Each wheel drive of a robotic mower is bolted to the outside of a sealed plastic tub. Rain and wet grass must not creep in between the flat faces of the joint.

- The faces are held 1.0 mm apart by hard stops, whatever the bolts' torque.
- The opening to seal round is 43.4 mm across.
- Four stops, 9 mm across, stand on the corners of a 42 mm square about the same centre, so nothing may reach beyond 50.4 mm diameter.
- The moulded face may be slightly uneven.
- The joint is opened now and then for repair.
- Protection: IP44. Needed: 16,000 a year.

With hard stops setting the gap, the gasket only has to fill it, so a soft material is enough. Closed-cell EPDM foam stands weather and doesn't soak up water. At 1.5 mm thick it is squeezed by a third in the 1.0 mm gap, which leaves some spring for an uneven moulding.

The shape is a plain ring. Its bore equals the 43.4 mm opening, so no foam hangs into it. The outside is 50 mm, just inside the four stops. That leaves a sealing face 3.3 mm wide all round, with no bolt holes through it to leak.

A flat ring is cut from sheet with a steel-rule die, which is cheap to make and quick enough for 16,000.

The part in CadQuery (millimetres):

```python
"""Drive gasket."""

import cadquery as cq

GASKET_T = 1.5
MOTOR_MOUTH = 43.4

result = cq.Workplane("XY").circle(50 / 2).circle(MOTOR_MOUTH / 2).extrude(GASKET_T)
```
